Last gear of a model tank's drive; it turns the shaft of the track sprocket.

Datum: the shaft's 8 mm shoulder, inward positive.

- Driven 3:1 by a steel pinion of 12 teeth, module 0.7, 20°, profile shift +0.3, at 16.8 mm between centres. The pinion's teeth span 0.6 to 7.5 mm.
- Shaft seat 6.97 mm across with a flat 2.535 mm from the axis; a clip leaves 5.8 mm of it.
- A bush with a 16 mm flange faces the gear, 0.25 mm beyond the datum, and the gear may drift that far.
- 3.4 N·m when the track jams.
- Grease, some dust; 100 hours of driving.
- Yearly need: 6,000.

Pressing and sintering gives teeth and D-bore in one stroke, with no keyway or broaching. The steel is then hardened, because a jam puts 3.4 N·m / 12.6 mm = 270 N on the teeth, roughly 220 MPa at their roots.

The ratio makes it 36 teeth. A profile shift of −0.3 balances the pinion's +0.3 and keeps the centres at 16.8 mm. The teeth are 5 mm wide and keep practically all of that in mesh when the gear drifts.

A 12 mm hub adds 0.8 mm on the shoulder side. It keeps the teeth off the bush's flange and lengthens the D-bore to 5.8 mm. The flat needs that length: at stall its edge sees some 300 MPa, another reason to harden.

The bore is 7.06 mm with its flat at 2.58 mm, which leaves room for the scatter of a sintered hole.

The part in CadQuery (millimetres):

```python
"""Output gear. z = 0 is the face at the clip, 5.8 mm inward of the shaft's shoulder; z runs toward the shoulder."""

from math import acos, cos, degrees, pi, radians, sin, sqrt, tan
import cadquery as cq

PLAY = 0.03
MODULE = 0.7
WHEEL_TEETH = 36
SHIFT = 0.3
BACKLASH = 0.15
OUTPUT_W = 5
OUTPUT_L = OUTPUT_W + 0.8
SHAFT_SEAT = 7, 2.55  # of output gear and sprocket: diameter, and axis to flat


def polar(r, angle):
    return r * cos(radians(angle)), r * sin(radians(angle))


def d_section(d, flat):
    half_chord = sqrt((d / 2) ** 2 - flat**2)
    return (
        cq.Workplane("XY")
        .moveTo(flat, half_chord)
        .threePointArc((-d / 2, 0), (flat, -half_chord))
        .close()
    )


def gear_section(teeth, shift):
    """Involute teeth of 20 degrees, the first on the x axis."""
    pitch, angle = MODULE * teeth / 2, radians(20)
    base, tip, root = pitch * cos(angle), pitch + MODULE * (1 + shift), pitch - MODULE * (1.25 - shift)
    thickness = MODULE * (pi / 2 + 2 * shift * tan(angle)) - BACKLASH / 2

    def half_angle(r):
        roll = acos(min(base / r, 1))
        return degrees(thickness / 2 / pitch + tan(angle) - angle - tan(roll) + roll)

    start = max(base, root)
    flank = start + (tip - start) * 0.4
    section = cq.Workplane("XY").moveTo(*polar(root, -half_angle(root)))
    for middle in (360 * k / teeth for k in range(teeth)):
        if root < start:
            section = section.lineTo(*polar(start, middle - half_angle(start)))
        section = (
            section
            .threePointArc(polar(flank, middle - half_angle(flank)), polar(tip, middle - half_angle(tip)))
            .lineTo(*polar(tip, middle + half_angle(tip)))
            .threePointArc(polar(flank, middle + half_angle(flank)), polar(start, middle + half_angle(start)))
        )
        if root < start:
            section = section.lineTo(*polar(root, middle + half_angle(root)))
        section = section.lineTo(*polar(root, middle + 360 / teeth - half_angle(root)))
    return section.close()


OUTPUT_BORE = SHAFT_SEAT[0] + 2 * PLAY, SHAFT_SEAT[1] + PLAY  # as sintered, it needs more room than a cut bore

hub = cq.Workplane("XY").circle(6).extrude(OUTPUT_L)
bore = d_section(*OUTPUT_BORE).extrude(OUTPUT_L)

result = gear_section(WHEEL_TEETH, -SHIFT).extrude(OUTPUT_W).union(hub).cut(bore)
```
